This is the slewing body of a 300 kg palletizing robot. It carries both arm drives. Measure from the slewing axis at the face of the rotating flange below.

- Flange: Ø560 spigot, twelve M16 threads on Ø660, and a Ø10 dowel on the same circle, 73° from the tail towards the levelling pivot's side.
- Shoulder axis: 200 mm forward, 546 up. Two reducers go in from outside, with their outputs inward, seated 277 either side of the middle, each with a Ø312 body and sixteen M12 screws on Ø345.
- The arms between them need 380 mm clear width.
- Levelling pivot: 164 back, 698 up, in a housing from 250 to 322 on one side, for Ø68 bearings.
- Two balancer seats: 246 forward, 774 up, 235 either side; 11 kN each.
- A 180 mm square motor stands inside, 168 from the axis and 350 high, and must be reachable.
- Four Ø60 buffers with M12 studs stop the arms, 150 either side of the middle. On the levelling pivot's side they stand 410 forward, 506 up, and 8 forward, 359 up; on the other 430 forward and 12 back, both 506 up.
- Loads: 15 kN m tipping; 13.4 kN m peak at each reducer.
- 200 a year, dusty halls.

The reducers, pivot and balancers must stay in line under 15 kN m, so one body carries them all. At 200 a year I cast it in ductile iron, on its side round a single core; a weldment would need many plates and stress relief.

The lower part is a box with 20 mm walls, 400 mm wide at nose and tail. Bevels widen it to 580 mm in the middle, where it runs into two round cheeks with 410 mm between them. The tall walls have 1.1° of draft.

Tipping loads the flange screws by about 4 × 15,000 / (12 × 0.66) = 7.6 kN at most, little for an M16.

The buffers stand on ledges cast into the cheeks. Their middles lie 55 mm inside the cheeks' faces, so a blow bends the ledge. The drive's peak presses the nearest buffer with 13,400 / 0.192 = 70 kN, which makes 70,000 × 55 / (72 × 44² / 6) = 166 MPa; the iron yields at about 300, so the ledge bears some 125 kN. But the buffers are rated for 60 kN, and the arm's speed adds to the drive's push. Before the body is made, the blow at full speed and load must be worked out, and buffers and ledges sized for it; the model still has the ledges and stud holes for the 60 kN buffers. Openings of 210 × 115 mm on both sides, and a smaller one in front, give access to the motor. The lug for the levelling pivot grows out of one cheek. Seats, bores and pads are machined.

The pattern is drawn along the flange's faces, and without draft they would tear the sand. So both have 1.1°, which adds up to 7 mm of metal at the middle; on the underside, facing the joint takes it off again. On top, the twelve M16 screws would bear on raw, sloping iron, so they have Ø32 seats, spot-faced from below through their holes. The seats lie 29 mm above the joint, so that they also clean up at the sides, where the draft adds under 1 mm.

CAD program (FreeCAD, mm):

```python
"""Turntable. z = 0 is the floor: the flange's face, from which the brief measures, lies at z = 314. The slewing axis is z, forward is -x, and the levelling pivot is on the far side, +y."""

import math
import FreeCAD as App
import Part
from FreeCAD import Vector

SHOULDER = (-200, 860)
LUG = (364, 152)  # levelling pivot from the shoulder
ANCHOR = (-46, 302)  # balancer's lower pin from the shoulder
DRAFT = 1.5
DEEP_DRAFT = 1.1  # on the tall walls
STOCK = 4  # on machined faces of castings
UP = Vector(0, 0, 1)


def polar(length, angle):
    return (length * math.cos(math.radians(angle)), length * math.sin(math.radians(angle)))


def plus(a, b):
    return (a[0] + b[0], a[1] + b[1])


BALANCER_FOOT = plus(SHOULDER, ANCHOR)
METRIC = {3: (0.5, 3.4, 5.5, 6.5, 2.5), 4: (0.7, 4.5, 7, 8, 3), 6: (1, 6.6, 10, 11, 5), 8: (1.25, 9, 13, 15, 6), 10: (1.5, 11, 16, 18, 8), 12: (1.75, 13.5, 18, 20, 10), 16: (2, 17.5, 24, 26, 14)}
POINT = 140  # drill point
LINK_BEARING = (40, 68, 19, 14.5)
DOWEL = (10, 40)  # diameter and length; one clocks the flange, and one stands in each balancer seat
BUFFER = (60, 30, 12, 20)  # polyurethane stops: diameter, height, thread and its length


def pos(x, y, z=0):
    return App.Placement(Vector(x, y, z), App.Rotation())


def put(place, shape):
    return shape.transformed(place.toMatrix())


def facing(point, normal, along=None):
    """A place on a face; its z points out of the metal."""
    along = Vector(*(along or ((0, 1, 0) if abs(normal[0]) > 0.99 else (1, 0, 0))))
    normal = Vector(*normal)
    return App.Placement(Vector(*point), App.Rotation(along, normal.cross(along), normal, "ZXY"))


def axle(at, y, side=None):
    """A place on a pivot's axis, looking to the near (-1) or the far side (1)."""
    return facing((at[0], y, at[1]), (0, side or math.copysign(1, y), 0))


def top(z, x=0, y=0):
    return pos(x, y, z)


def under(z, x=0, y=0):
    return facing((x, y, z), (0, 0, -1))


def steps(count, first=0):
    return [first + 360 * k / count for k in range(count)]


def round_about(place, pcd, angles):
    return [place * pos(*polar(pcd / 2, a)) for a in angles]


def spots(place, points):
    return [place * pos(*p) for p in points]


def four(x, y):
    return [(x, y), (-x, y), (-x, -y), (x, -y)]


def about(x, y, radius):
    """In an outline: a full arc about this centre."""
    return (x, y, radius, True)


def strokes(corners, inset=0, z=0):
    """The lines and arcs (start, end, centre, turn) through corners (x, y, radius) and round arcs about(x, y, radius), anticlockwise; inset moves them inwards."""
    hubs = [(Vector(c[0], c[1], z), c[2] if len(c) == 4 else 0) for c in corners]
    runs = []
    for (a, ra), (b, rb) in zip(hubs, hubs[1:] + hubs[:1]):
        span = (b - a).Length
        way = App.Rotation(UP, math.degrees(math.asin((ra - rb) / span))).multVec((b - a) * (1 / span))
        out = way.cross(UP)
        runs.append((a + out * ra, b + out * rb, way))
    bends = []
    for corner, before, after in zip(corners, runs[-1:] + runs[:-1], runs):
        radius = corner[2] if len(corner) == 3 else 0
        back = radius * math.tan(before[2].getAngle(after[2]) / 2)
        start, end = before[1] - before[2] * back, after[0] + after[2] * back
        out, out_after = before[2].cross(UP), after[2].cross(UP)
        if (end - start).Length > 1e-6:
            start, end = start - out * inset, end - out_after * inset
        else:
            start = end = start - (out + out_after) * (inset / (1 + out.dot(out_after)))
        bends.append((start, before[2], end))
    lines = []
    for (start, way, end), following in zip(bends, bends[1:] + bends[:1]):
        chord = end - start
        if chord.Length > 1e-6:
            left = UP.cross(way)
            centre = start + left * (chord.dot(chord) / (2 * chord.dot(left)))
            lines.append((start, end, centre, math.degrees(2 * math.atan2(chord.dot(left), chord.dot(way)))))
        lines.append((end, following[0], None, 0))
    return lines


def outline(corners, inset=0, z=0):
    """A face within the strokes."""
    edges = []
    for start, end, centre, turn in strokes(corners, inset, z):
        if turn:
            middle = centre + App.Rotation(UP, turn / 2).multVec(start - centre)
            edges.append(Part.Arc(start, middle, end).toShape())
        else:
            edges.append(Part.LineSegment(start, end).toShape())
    return Part.Face(Part.Wire(edges))


def oblong(x0, x1, y0, y1, radius):
    return [(x0, y0, radius), (x1, y0, radius), (x1, y1, radius), (x0, y1, radius)]


def drawn(corners, reach, edge=0, draft=DEEP_DRAFT):
    """The outline, which lies on the parting, drawn out along z with draft; edge rounds the rim at its end."""
    inset = reach * math.tan(math.radians(draft))
    sides = [(outline(corners), UP * -1), (outline(corners, inset, reach), UP)]
    for (a, b, centre, turn), (c, d, _, _) in zip(strokes(corners), strokes(corners, inset, reach)):
        if turn:
            face = Part.LineSegment(a, c).toShape().revolve(centre, UP * math.copysign(1, turn), abs(turn))
            out = App.Rotation(UP, turn / 2).multVec(a - centre) * turn
        else:
            face = Part.Face(Part.makePolygon([a, b, d, c, a]))
            out = (b - a).cross(UP)
        sides.append((face, out))
    for face, out in sides:
        u0, u1, v0, v1 = face.ParameterRange
        if face.normalAt((u0 + u1) / 2, (v0 + v1) / 2).dot(out) < 0:
            face.reverse()
    solid = Part.makeSolid(Part.makeShell([face for face, out in sides]))
    if edge:
        solid = solid.makeFillet(edge, [e for e in solid.Edges if e.CenterOfMass.z > reach - 1e-3])
    return solid


def side_view(y):
    """The place of a side view (x, z) at y; its z points to the near side."""
    return App.Placement(Vector(0, y, 0), App.Rotation(Vector(1, 0, 0), 90))


def half_slab(corners, y, edge=0):
    """A side view (x, z), drawn out from the middle to y."""
    half = drawn(corners, abs(y), edge)
    if y > 0:
        half = half.mirror(Vector(0, 0, 0), UP)
    return put(side_view(0), half)


def slab(corners, y):
    """The same to both sides."""
    return half_slab(corners, -y).fuse(half_slab(corners, y))


def prism(corners, y0, y1):
    return put(side_view(y1), outline(corners).extrude(Vector(0, 0, y1 - y0)))


def bar(at, radius, y0, y1):
    return put(axle(at, y0, math.copysign(1, y1 - y0)), Part.makeCylinder(radius, abs(y1 - y0)))


def flared(first, y0, second, y1):
    """Straight flanks from one side view's corners at y0 to another's at y1."""
    return Part.makeLoft([put(side_view(y), outline(corners).OuterWire) for corners, y in ((first, y0), (second, y1))], True, True)


def boss(at, radius, y0, y1, draft=DRAFT):
    """A round boss from its root y0 to its face y1."""
    height = abs(y1 - y0)
    return put(axle(at, y0, math.copysign(1, y1 - y0)), Part.makeCone(radius + height * math.tan(math.radians(draft)), radius, height))


def ring(*profile):
    """A half section (r, z), turned about z."""
    points = [Vector(r, 0, z) for r, z in profile]
    return Part.Face(Part.makePolygon(points + points[:1])).revolve(Vector(0, 0, 0), UP, 360)


def rod(radius, z0, z1):
    return Part.makeCylinder(radius, z1 - z0, Vector(0, 0, z0))


def drilled(places, d, depth, thread=0, thread_depth=0):
    r, tip = d / 2, d / 2 / math.tan(math.radians(POINT / 2))
    mouth = [(r, 0)]
    if thread:
        mouth = [(thread / 2, 0), (thread / 2, -thread_depth), (r, -thread_depth)]
    cutter = ring((0, 0), *mouth, (r, -depth), (0, -depth - tip))
    return [put(p, cutter) for p in places]


def tapped(places, size, depth):
    pitch = METRIC[size][0]
    return drilled(places, round(size - pitch + 0.001, 1), depth + math.ceil(3 * pitch), size, depth)


def reamed(places, d, depth):
    return drilled(places, d, depth)


def buffer_taps(places):
    return tapped(places, BUFFER[2], BUFFER[3] + 3)


def clearance(places, size, wall):
    return drilled(places, METRIC[size][1], wall + 1)


def bored(places, d, depth, lead=1):
    """lead is the lead-in chamfer."""
    r = d / 2
    cutter = ring((0, 0), (r + lead, 0), *([(r, -lead)] if lead else []), (r, -depth), (0, -depth))
    return [put(p, cutter) for p in places]


def faced(places, outer, inner=0, stock=STOCK + 1):
    """outer and inner are the radii of the face."""
    cutter = ring((inner, 0), (outer, 0), (outer, stock), (inner, stock))
    return [put(p, cutter) for p in places]


def milled(places, length, width, corner, stock=STOCK + 1):
    cutter = outline(oblong(-length / 2, length / 2, -width / 2, width / 2, corner)).extrude(Vector(0, 0, stock))
    return [put(p, cutter) for p in places]


CAP_4 = (LINK_BEARING, 114, 8, 92, steps(4), 8)
HOUSING = 72  # length of a levelling pivot's housing
SEAL_SEAT = (62, 9)
LUG_Y = 250


def cap_holes(place, cap):
    return tapped(round_about(place, cap[3], cap[4]), cap[5], 2 * cap[5] + 2)


def housing_cuts(at, y, side, cap, radius):
    """A levelling pivot's housing, whose cap lies at y: two bearings and, behind them, a seal."""
    mouth, back = axle(at, y, side), axle(at, y - side * HOUSING, -side)
    return [
        faced([mouth], radius + 2),
        bored([mouth], LINK_BEARING[1], HOUSING - SEAL_SEAT[1]),
        bored([mouth * pos(0, 0, SEAL_SEAT[1] - HOUSING)], SEAL_SEAT[0], SEAL_SEAT[1] + 1, lead=0),
        cap_holes(mouth, cap),
        faced([back], radius + 2),
    ]


HATCH = (195, 150)
HATCH_SCREWS = four(81, 61)
HATCH_WINDOW = (130, 95)


def window(place, size, deep, out):
    face = outline(oblong(-size[0] / 2, size[0] / 2, -size[1] / 2, size[1] / 2, 18))
    return put(place * pos(0, 0, -deep), face.extrude(Vector(0, 0, deep + out)))


ZERO_PIN, ZERO_1 = 8, polar(336, 107)
HUB_TOP = 314
HUB_PILOT = 280
TABLE_PCD, TABLE_ANGLES = 660, [0, 180, *[side * (90 + 34 * k) for side in (-1, 1) for k in range(-2, 3)]]
TABLE_DOWEL = polar(TABLE_PCD / 2, 73)
TABLE_R, TABLE_TOP, TABLE_WALL = 352, 345, 20
TABLE_RISE = TABLE_R * math.tan(math.radians(DEEP_DRAFT))  # what the draft adds to each face of the flange at the middle; TABLE_TOP is its height at the sides
TABLE_SEAT = (343, 32)  # seats of the flange's screws: height and diameter
CHEEK_IN, CHEEK_OUT, CHEEK_R, CHEEK_SEAT = 205, 320, 230, 277
CASE_R, CASE_FLANGE_R, CASE_PCD = 156, 185, 345  # shoulder reducers
CASE_ANGLES = [half + way * a for half in (0, 180) for way in (1, -1) for a in (15, 45, 60, 75)]
DOOR, DOOR_SCREWS, DOOR_WINDOW, DOOR_FACE, DOOR_Z = (272, 178), four(123, 75), (210, 115), 305, 440
DOORS = [axle((0, DOOR_Z), -DOOR_FACE), axle((0, DOOR_Z), DOOR_FACE)]
FRONT_HATCH = facing((-306, 0, 458), (-1, 0, 0))
CONDUIT_HOLE, CONDUIT_FACE, GROMMET_HOLE = (90, 708), 296, 40
SIDES = (-1, 1)
BALANCER_Y, PAD_Z = 235, 1088
PADS = {side: top(PAD_Z, BALANCER_FOOT[0], side * BALANCER_Y) for side in SIDES}  # seats of the balancers' brackets
BRACKET_HALF, BRACKET_TOE, BRACKET_NOTCH = 72, (60, 84), -34  # a bracket's foot: half its length; its front toe, from the barrel's plane; and where the notch for the barrel begins
PAD_SCREWS = {side: [(x, side * y) for x, y in ((-56, 72), (0, 72), (56, 72), (56, -11))] for side in SIDES}
PAD_DOWELS = {side: (56, side * 44) for side in SIDES}  # a dowel takes the balancer's pull along the seat
LEDGE_SIZE, BUFFER_Y, NOSE_X = (72, 44), 150, -500
STOPS = [top(z, SHOULDER[0] + x, side * BUFFER_Y) for x, side, z in ((-230, -1, 820), (212, -1, 820), (-210, 1, 820), (192, 1, 673))]
ZERO_23, LONG_PIN = (207, 53), 10  # radius and angle, from the shoulder, of one gauge pin through the far cheek and both arms
LUG_AT = plus(SHOULDER, LUG)
TUB_NARROW, TUB_WIDE, TUB_END, TUB_FOOT, TUB_SILL, RIB_FACE, RIB_END, RIB_TOP = 200, 290, 289, 330, 532, 250, 138, 912
TUB_SIDE = [(-TUB_END, TUB_FOOT), (TUB_END, TUB_FOOT), (TUB_END, TUB_SILL + 8, 20), (RIB_END, 762), (RIB_END, RIB_TOP, 18), (-100, RIB_TOP), (-100, 826), (-480, 826, 14), (-490, 726, 70), (-TUB_END, 578, 80)]
TUB_INSIDE = [(TABLE_WALL - TUB_END, TUB_FOOT - 5), (TUB_END - TABLE_WALL, TUB_FOOT - 5), (TUB_END - TABLE_WALL, TUB_SILL + 2), (128, 742, 12), (-100, 742), (-100, 790), (-463, 790), (-469, 735, 50), (TABLE_WALL - TUB_END, 588, 100)]
FRONT_BEVEL = ([(-560, 300), (-231, 300), (-231, 552, 110), (-372, 722), (-372, 860), (-560, 860)], [(-560, 300), (-141, 300), (-141, 520, 160), (-236, 700), (-236, 860), (-560, 860)])
REAR_BEVEL = ([(77, 300), (440, 300), (440, 840), (422, 840)], [(-114, 300), (440, 300), (440, 840), (231, 840)])
RIB_BEVEL = ([(-150, 782), (200, 782), (200, 940), (-150, 940)], [(-150, 762), (200, 762), (200, 940), (-150, 940)])
DOOR_BAY = ([(-130, 280), (216, 280), (216, 528), (-130, 528)], [(-130, 280), (141, 280), (141, 522), (-130, 522)])  # what the rear bevel leaves standing round the cover
SHOULDER_FACES = [axle(SHOULDER, -CHEEK_OUT), axle(SHOULDER, CHEEK_OUT)]
SHOULDER_SEATS = [axle(SHOULDER, -CHEEK_SEAT), axle(SHOULDER, CHEEK_SEAT)]
TABLE_HOUSING = housing_cuts(LUG_AT, LUG_Y, -1, CAP_4, 64)
TURNTABLE_CUTS = [
    faced([under(HUB_TOP)], TABLE_R + 2, HUB_PILOT - 8, STOCK + TABLE_RISE + 1),
    bored([under(HUB_TOP)], 2 * HUB_PILOT, 8),
    clearance(round_about(under(HUB_TOP), TABLE_PCD, TABLE_ANGLES), 16, TABLE_TOP + TABLE_RISE - HUB_TOP),
    faced(round_about(top(TABLE_SEAT[0]), TABLE_PCD, TABLE_ANGLES), TABLE_SEAT[1] / 2, 0, TABLE_TOP + TABLE_RISE + 1 - TABLE_SEAT[0]),  # spot-faced from below, through the holes
    faced(SHOULDER_FACES, CHEEK_R + 2, CASE_FLANGE_R + 3),
    faced(SHOULDER_SEATS, CASE_FLANGE_R + 3, CASE_R - 8),
    bored(SHOULDER_SEATS, 2 * CASE_R, 20),
    tapped([p for s in SHOULDER_SEATS for p in round_about(s, CASE_PCD, CASE_ANGLES)], 12, 29),
    milled(DOORS, DOOR[0] + 30, DOOR[1] + 4, 10.5),
    tapped([p for d in DOORS for p in spots(d, DOOR_SCREWS)], 6, 12),
    bored([axle(CONDUIT_HOLE, side * (CONDUIT_FACE + 2)) for side in SIDES], GROMMET_HOLE, 34, lead=0),
    milled([FRONT_HATCH], HATCH[0] + 36, HATCH[1] + 12, 10.5, 9),
    tapped(spots(FRONT_HATCH, HATCH_SCREWS), 6, 12),
    milled([PADS[side] * pos(0, side * 27) for side in SIDES], 196, 140, 10, 14),
    tapped([p for side in SIDES for p in spots(PADS[side], PAD_SCREWS[side])], 10, 22),
    reamed([PADS[side] * pos(*PAD_DOWELS[side]) for side in SIDES], DOWEL[0], 22),
    buffer_taps(STOPS),
    reamed([under(HUB_TOP, *TABLE_DOWEL)], DOWEL[0], TABLE_TOP - HUB_TOP + 1),
    reamed([under(HUB_TOP, *ZERO_1)], ZERO_PIN, TABLE_TOP - HUB_TOP + 1),
    reamed([axle(plus(SHOULDER, polar(*ZERO_23)), CHEEK_OUT)], LONG_PIN, CHEEK_OUT - CHEEK_IN + 1),
    *TABLE_HOUSING,
]


def tub(corners, wall=0):
    """The body with its bevels; with a wall, the room inside it."""
    def bevel(views, side, x, z, past=0):
        root, rim = ([(c[0] + x * wall, c[1] + z * wall, *c[2:]) for c in view] for view in views)
        return flared(root, side * (TUB_NARROW - wall - past), rim, side * (TUB_WIDE - wall + 1 + past))

    body = slab(corners, TUB_WIDE - wall)
    for side in SIDES:
        body = body.cut([bevel(FRONT_BEVEL, side, 0.45, 0.1), bevel(REAR_BEVEL, side, -0.3, 0).cut(bevel(DOOR_BAY, side, -0.5, -1, 1))])
    if not wall:
        flats = [f for f in body.Faces if isinstance(f.Surface, Part.Plane) and abs(f.Surface.Axis.y) > 0.99999 and abs(f.CenterOfMass.y) < TUB_NARROW + 1]
        body = body.makeFillet(8, [e for f in flats for e in f.Edges if e.CenterOfMass.z > TABLE_TOP])
    return body


def turntable_skin():
    out = CHEEK_OUT + STOCK
    # the flange, with draft on both faces
    skin = slab(oblong(-TABLE_R - 9, TABLE_R + 9, HUB_TOP - STOCK - TABLE_RISE, TABLE_TOP + TABLE_RISE, 0), TABLE_R + 9)
    skin = skin.common(rod(TABLE_R, HUB_TOP - 30, TABLE_TOP + 30))
    skin = skin.fuse(tub(TUB_SIDE))
    skin = skin.cut([flared(RIB_BEVEL[0], side * RIB_FACE, RIB_BEVEL[1], side * (TUB_WIDE + 4)) for side in SIDES])  # leaves a plain rib behind each cheek
    cheek_face = CHEEK_R + 6 - out * math.tan(math.radians(DEEP_DRAFT))
    skin = skin.fuse([boss(SHOULDER, cheek_face, 0, side * out, DEEP_DRAFT) for side in SIDES])
    skin = skin.fuse(slab(oblong(-143, 143, TABLE_TOP - 12, 535, 14), DOOR_FACE + STOCK))
    skin = skin.fuse(slab(oblong(-313, -250, 378, 538, 8), 104))
    skin = skin.fuse(put(pos(BALANCER_FOOT[0], 0), slab(oblong(-BRACKET_HALF - 8, BRACKET_HALF + 8, 1020, PAD_Z + 9, 10), BALANCER_Y + BRACKET_TOE[1])))
    skin = skin.fuse([boss(CONDUIT_HOLE, 27, side * (TUB_WIDE - 10), side * CONDUIT_FACE) for side in SIDES])
    skin = skin.fuse(half_slab([(-20, 880, 20), (132, 880, 20), (140, 945, 30), about(*LUG_AT, 56), (70, 985, 60), (-40, 1010, 20)], 312, 6))
    return skin.fuse(boss(LUG_AT, 62, 0, LUG_Y + HOUSING + STOCK, DEEP_DRAFT))


def turntable_room():
    inside, between, ledges = TUB_NARROW - TABLE_WALL, BUFFER_Y - BUFFER[0] / 2 - 3, STOPS[0].Base.z
    room = tub(TUB_INSIDE, TABLE_WALL)
    room = room.cut(bar(SHOULDER, CHEEK_R, -CHEEK_OUT, CHEEK_OUT))
    room = room.fuse(rod(HUB_PILOT - 6, HUB_TOP - 70, TABLE_TOP))
    # open between the cheeks, and at tail and nose, for the arms to swing
    room = room.fuse(prism([(-560, ledges), (SHOULDER[0], ledges), (-100, 730), (360, 730), (360, 1160), (-560, 1160)], -CHEEK_IN, CHEEK_IN))
    room = room.fuse([bar(SHOULDER, CHEEK_R - 28, -CHEEK_IN, CHEEK_IN), bar(SHOULDER, CHEEK_R + 8, -inside, inside)])
    nose = prism(oblong(-560, SHOULDER[0], 600, 900, 0), -between, between)
    nose = nose.makeFillet(10, [e for e in nose.Edges if abs(e.CenterOfMass.y) > between - 1e-3])
    room = room.fuse([prism(oblong(100, 360, TUB_SILL, 800, 0), -inside, inside), nose])
    room = room.fuse(prism([(48, 930), (260, 930), (260, 1100), (-20, 1100), (-20, 1030)], 200, LUG_Y - STOCK))
    for side in SIDES:
        notch = prism([(-100, -40), (BRACKET_NOTCH, -7), (BRACKET_NOTCH, 24), (-100, 24)], side * (CHEEK_IN - 5), side * (BALANCER_Y + BRACKET_TOE[0] - 2))
        room = room.fuse(put(pos(BALANCER_FOOT[0], 0, PAD_Z), notch))  # the barrel dips in here
    for x, y, z in (stop.Base for stop in STOPS):
        half, side = LEDGE_SIZE[0] / 2, math.copysign(1, y)
        front = x - half if x > SHOULDER[0] else NOSE_X  # the front ledges run out to the nose
        room = room.cut(prism(oblong(front, x + half, z - LEDGE_SIZE[1], z, 4), side * between, side * CHEEK_OUT))
    room = room.cut(prism([(-130, 650), (-40, 630), (24, 630), (24, 664), (-10, 760)], CHEEK_IN + 2, CHEEK_IN + 36))  # a web ties the lowest to the cheek
    for side in SIDES:
        case = ring((0, 0), (CASE_R + STOCK, 0), (CASE_R + STOCK, CHEEK_SEAT - 24), (CASE_R - STOCK, CHEEK_SEAT - 16), (CASE_R - STOCK, CHEEK_SEAT + STOCK),
                    (CASE_FLANGE_R + 6, CHEEK_SEAT + STOCK), (CASE_FLANGE_R + 6, CHEEK_OUT + 40), (0, CHEEK_OUT + 40))
        room = room.fuse(put(axle(SHOULDER, 0, side), case))
    room = room.fuse([*[window(d, DOOR_WINDOW, 70, 5) for d in DOORS], window(FRONT_HATCH, HATCH_WINDOW, 50, 8), window(FRONT_HATCH, plus(HATCH_WINDOW, (36, 24)), 50, -27)])
    room = room.fuse(bar(LUG_AT, 26, 230, LUG_Y + HOUSING + STOCK + 1))
    return room.fuse(bar(CONDUIT_HOLE, GROMMET_HOLE / 2 - 3, -CONDUIT_FACE - 1, CONDUIT_FACE + 1))


table = turntable_skin().cut(turntable_room())
for cutters in TURNTABLE_CUTS:
    table = table.cut(cutters)

result = table.removeSplitter()
Part.show(result)
```
